- Gives a steel shelf a grip on the aluminium plate that carries it.
- Plate, from its centre: 1004 mm long and 786 wide, ends of 474 mm radius, corners of 90 mm, upper edge rounded by 3 mm. The top is flat and painted.
- A disc 354 mm across and 3 mm thick is screwed to the plate's centre; the two tops should be flush. The disc must come off for service with the mat in place.
- Load: 1000 kg, braked at 0.9 m/s².
- No fastener may stand above the surface.
- Warehouse air, some oil from fork trucks.
- Quantity: 2,000 each year.

Braking pulls on the shelf with 900 N against a weight of 9.8 kN, so a friction of 0.09 would already hold it. Rubber gives several times that, and NBR bears the oil. The disc fixes the thickness at 3 mm.

A flat shape from sheet needs only a steel-rule die, which cuts outline, hole and slots in one stroke. The outline stays 3 mm inside the plate's, at 998 × 780 mm, so the rubber ends where the rounded edge begins and has flat metal under it everywhere. The hole is 355 mm, which leaves 0.5 mm round the disc, so that it lifts out without dragging on the rubber.

Four slots of 84 × 4 mm point inward from the middles of the edges. The mat is bonded down, since screws would meet the shelf.

The part in CadQuery (millimetres):

```python
"""Mat."""

from math import cos, radians, sin
import cadquery as cq


def polar(radius, angle):
    return radius * cos(radians(angle)), radius * sin(radians(angle))


MAT_T = 3
PLATE_HALF_L = 502
PLATE_HALF_W = 393
PLATE_END_R = 474
PLATE_CORNER = 90
PLATE_ROUND = 3
TICK = (84, 4)
DISC_D = 354


def plate(thickness, inset=0):
    sides = cq.Workplane("XY").rect(2 * (PLATE_HALF_W - inset), 3 * PLATE_HALF_L).extrude(thickness)
    return (
        cq.Workplane("XY")
        .slot2D(2 * (PLATE_HALF_L - inset), 2 * (PLATE_END_R - inset), 90)
        .extrude(thickness)
        .intersect(sides)
        .edges("|Z")
        .fillet(PLATE_CORNER - inset)
    )


MAT_INSET, MAT_HOLE = PLATE_ROUND, DISC_D + 1
TICKS = [(polar(reach - 8 - TICK[0] / 2, angle), angle) for reach, angle in ((PLATE_HALF_W, 0), (PLATE_HALF_L, 90), (PLATE_HALF_W, 180), (PLATE_HALF_L, 270))]

mat = plate(MAT_T, MAT_INSET).cut(cq.Workplane("XY").circle(MAT_HOLE / 2).extrude(MAT_T))
for at, angle in TICKS:
    mat = mat.cut(cq.Workplane("XY").pushPoints([at]).slot2D(*TICK, angle).extrude(MAT_T))

result = mat
```
